Hobby servos come with flange holes made for rubber grommets. In this walking robot they must sit without play, so this part replaces the grommet at every hole.

- Flange: glass-filled nylon, 2.5 mm thick, with a 4.3 mm hole.
- Screw: M2, with a head 4 mm across; it must be centred in the hole.
- Behind the flange is a flat metal seat.
- The servo case is 3.75 mm from the hole's centre.
- The screw must clamp the flange firmly without crushing it, and stay tight through repeated walking loads.
- It is pushed in by hand and may be reused when a servo is changed.
- 80 a year.

An M2 screw alone would wander in a 4.3 mm hole, and its 4 mm head would drop through. So I turn a small flanged bush from 6061-T6.

The barrel is 4.2 mm outside, an easy push fit, with a 2.2 mm bore for the screw. The rim, 6 mm across and 0.5 mm thick, spreads the head's force over the plastic and clears the case by 0.75 mm.

The length matters most. At 2.4 mm the barrel is 0.1 mm shorter than the flange is thick. So the rim always bears on the nylon; a barrel longer than the flange is thick would leave it loose.

The nylon carries the whole clamping force. Tightened to 0.12 N m, the screw pulls with about 300 N. On the 13.8 mm² under the rim that is 22 MPa, which doesn't crush the nylon. At a modulus of 6 GPa it gives by only about 0.01 mm, so the barrel stays clear of the metal seat. It would take some 3300 N to close the gap, and an M2 screw breaks long before that.

The nylon will therefore creep and the screw lose some of its pull. If half is left, 150 N at a friction of 0.2 still holds 30 N at each screw. Walking puts up to 0.64 N m and 20 N on a servo, which is under 15 N at each of its four screws. Medium-strength thread locker keeps the screw from turning; put it on afresh whenever a servo is changed.

Barrel and bore are cut in one chucking, so they run true to each other. A 0.3 mm chamfer leads the barrel into the hole.

CAD program (build123d, mm):

```python
"""Lug bush. Its rim lies on z = 0, and its barrel points down into the flange."""

from build123d import *

FINE_HOLE = 2.2
FLANGE_T = 2.5
LUG_HOLE = 4.3  # the standard flange hole; the rubber grommets are left out, so that the servo sits rigid
BUSH_D, BUSH_LENGTH = LUG_HOLE - 0.1, FLANGE_T - 0.1  # a flanged bush in each hole centres the M2 screw; its barrel ends short of the seat, so that the rim bears on the flange
SEAT_D, BUSH_RIM = 6.0, 0.5  # the rim, which bears on the flange round the hole
LEAD_IN = 0.3
BOTTOM = (Align.CENTER, Align.CENTER, Align.MIN)
TOP = (Align.CENTER, Align.CENTER, Align.MAX)

with BuildPart() as part:
    Cylinder(SEAT_D / 2, BUSH_RIM, align=BOTTOM)
    Cylinder(BUSH_D / 2, BUSH_LENGTH, align=TOP)
    chamfer(part.edges().group_by(Axis.Z)[0], LEAD_IN)
    Hole(FINE_HOLE / 2)

result = part.part
```
